An 8.5 mm cable with a PVC jacket leaves a metal plug and turns down the rack at a radius of 50 mm, in any direction. Without help it would kink at the plug's edge. The plug's rear wall is 1.7 mm thick, with a round hole of 10.2 mm; just inside it is a pocket 1.9 mm deep, 10.6 high and 15.8 wide. Wall and pocket are split lengthwise and close round whatever lies in them. The guard may stand out at most 37 mm behind the wall. The guard is threaded on the cable before the plug is built and must then stay in place. 100,000 a year.

The guard has to be stiff at the wall and soft at its far end. It is moulded in TPE, 28 mm long in all, of which 24.5 mm stand out behind the wall and taper from an oval of 15 x 12.6 mm to a round tip of 11.2 mm.

Seven pairs of slots, 1.2 mm wide, cut it into rings. Each ring is joined to the next by two webs 3 mm wide, turned a quarter turn from one slot to the next, so it bends both up and down and sideways.

A flange of 15 x 10.4 x 1.8 mm lies in the plug's pocket and holds the guard to the plug. The neck behind it is 10.2 mm, like the hole. Its bore is 8.3 mm, so the jacket swells it slightly and the closing halves nip it. Further back the bore is 8 mm, which the jacket stretches by 6% for grip. A chamfer in the bore at the tip leads the jacket in.

The part in CadQuery (millimetres):

```python
"""Boot. Along y from the shell's rear face."""

import cadquery as cq

WALL = 1.7
EDGE = 0.4
BOOT_L, BOOT_ROOT, BOOT_TIP_D = 24.5, (15, 12.6), 11.2
BOOT_BORE, BOOT_NECK_BORE = 8, 8.3  # the jacket stretches the tail by 6%, and swells the neck just enough for the shell to nip it
BOOT_NECK_D, BOOT_FLANGE = 10.2, (15, 10.4, 1.8)
BOOT_SLOTS, BOOT_SLOT_Y, BOOT_SLOT_PITCH, BOOT_SLOT_W, BOOT_WEB = 7, 4, 2.9, 1.2, 3


def across(y):
    """The plane square to the cable at y; its normal points to the mating face."""
    return cq.Workplane("XZ", origin=(0, y, 0))


width, height, thick = BOOT_FLANGE
boot = (
    across(0)
    .ellipse(BOOT_ROOT[0] / 2, BOOT_ROOT[1] / 2)
    .workplane(offset=-BOOT_L)
    .circle(BOOT_TIP_D / 2)
    .loft()
)
for k in range(BOOT_SLOTS):  # pairs of slots, each a quarter turn from the last
    slots = (
        across(BOOT_SLOT_Y + k * BOOT_SLOT_PITCH + BOOT_SLOT_W / 2)
        .rarray(BOOT_WEB + BOOT_ROOT[0], 1, 2, 1)
        .rect(BOOT_ROOT[0], 2 * BOOT_ROOT[0])
        .extrude(BOOT_SLOT_W)
        .rotate((0, 0, 0), (0, 1, 0), 90 * k)
    )
    boot = boot.cut(slots)

neck = across(0).circle(BOOT_NECK_D / 2).extrude(WALL)
flange = across(-WALL).rect(width, height).extrude(thick).edges("|Y").fillet(height / 3)
boot = boot.union(neck).union(flange)

boot = boot.cut(across(0).circle(BOOT_BORE / 2).extrude(-BOOT_L))
boot = boot.cut(across(EDGE).circle(BOOT_NECK_BORE / 2).extrude(BOOT_L))
boot = boot.faces(">Y").edges(cq.selectors.RadiusNthSelector(0)).chamfer(EDGE)  # leads the jacket in

result = boot
```
